This part joins one rubber suction cup to the vacuum chamber of a carton gripper, and must limit the leak of an uncovered cup to about 5 L/min at -60 kPa. Measured from the chamber plate's underside, it screws up into an M8 x 1 thread 5.5 mm long, against a sealing washer of 7.4 x 13 x 0.5 mm that must stay on it when it is taken out; the cup's collar, 13 mm across and 2.4 mm thick with a 6.4 mm bore that a chamfer opens to 7.4 mm at its upper edge, lies from 3 to 5.4 mm below. When the cup closes, a filter with a 13.6 mm bore rises round the part and its screen comes to 8.9 mm below the plate; the cup pulls with up to 36 N, it is changed by hand, and 36,000 adapters are needed a year.

At 36,000 a year this is a bar-turning job, and hexagon bar of 13 mm gives the spanner flats for free. The material is aluminium 6061-T6.

The hexagon is 2.5 mm high, which with the washer sets the cup's collar 3 mm below the plate. The collar sits on a 7 mm neck behind an 11 mm barb, so its 6.4 mm bore stays stretched and tight. The barb backs most of the collar against the 36 N, yet leaves 1.3 mm a side inside the filter. Its cone starts at 7 mm, which enters the collar's 7.4 mm chamfer, to lead the collar on, and its tip stays 1.5 mm from the screen.

A 6.6 mm relief under the thread lets the washer turn freely but keeps it captive. A 4 mm bore runs down from the top and ends in a 0.8 mm orifice: 0.5 mm² × 0.2 L/s per mm² × 0.8 = 4.8 L/min.

CAD program (CadQuery, mm):

```python
"""Cup adapter. The shoulder that presses the sealing washer lies on z = 0."""

import math
import cadquery as cq

M8_FINE = (8, 1, 7)
DRILL_POINT = 140
EDGE = 0.5  # chamfers and lead-ins
PLATE_Z, PLATE_T = 20, 3
PLATE_COLLAR_H = 2.5
CUP_H = 17
COLLAR_H = 2.4
WASHER_T = 0.5
ADAPTER_Z = PLATE_Z - WASHER_T
ADAPTER_AF, ADAPTER_HEX_H, ADAPTER_STUD = 13, ADAPTER_Z - CUP_H, WASHER_T + PLATE_T + PLATE_COLLAR_H
ADAPTER_RELIEF_D, ADAPTER_RELIEF_L = 6.6, 1.5
ADAPTER_NECK_D, ADAPTER_BARB_D, ADAPTER_BARB_LAND, ADAPTER_TIP_D = 7, 11, 0.3, 7  # the barb backs most of the cup's collar, so that the lip lets go of an overload first
ADAPTER_BARB_L = 2  # its tip stays 1.5 clear of the screen when the folds are closed
ADAPTER_BORE, ADAPTER_BORE_L, ORIFICE = 4, 10.5, 0.8  # the orifice limits the leak of an uncovered cup


def point_length(d):
    return d / 2 / math.tan(math.radians(DRILL_POINT / 2))


def turned(*outline):
    """A round piece from its half section, as (radius, height) corners."""
    return cq.Workplane("XZ").polyline(outline).close().revolve(360, (0, 0, 0), (0, 1, 0))


def drilled(d, depth, top):
    """A drill's cut from the height top, with its point below the depth."""
    return turned((0, top), (d / 2, top), (d / 2, top - depth), (0, top - depth - point_length(d)))


ADAPTER_NECK_END = -ADAPTER_HEX_H - COLLAR_H
ADAPTER_END = ADAPTER_NECK_END - ADAPTER_BARB_L

stud_r, relief_r = M8_FINE[0] / 2, ADAPTER_RELIEF_D / 2
adapter = (
    cq.Workplane("XY")
    .polygon(6, ADAPTER_AF / math.cos(math.radians(30)))
    .extrude(-ADAPTER_HEX_H)
    .union(turned((0, ADAPTER_END), (ADAPTER_TIP_D / 2, ADAPTER_END), (ADAPTER_BARB_D / 2, ADAPTER_NECK_END - ADAPTER_BARB_LAND), (ADAPTER_BARB_D / 2, ADAPTER_NECK_END),
                  (ADAPTER_NECK_D / 2, ADAPTER_NECK_END), (ADAPTER_NECK_D / 2, 0), (relief_r, 0), (relief_r, ADAPTER_RELIEF_L), (stud_r, ADAPTER_RELIEF_L),
                  (stud_r, ADAPTER_STUD - EDGE), (stud_r - EDGE, ADAPTER_STUD), (0, ADAPTER_STUD)))
    .cut(drilled(ADAPTER_BORE, ADAPTER_BORE_L, ADAPTER_STUD))
    .cut(cq.Workplane("XY", origin=(0, 0, ADAPTER_STUD)).circle(ORIFICE / 2).extrude(ADAPTER_END - ADAPTER_STUD))
)

result = adapter
```
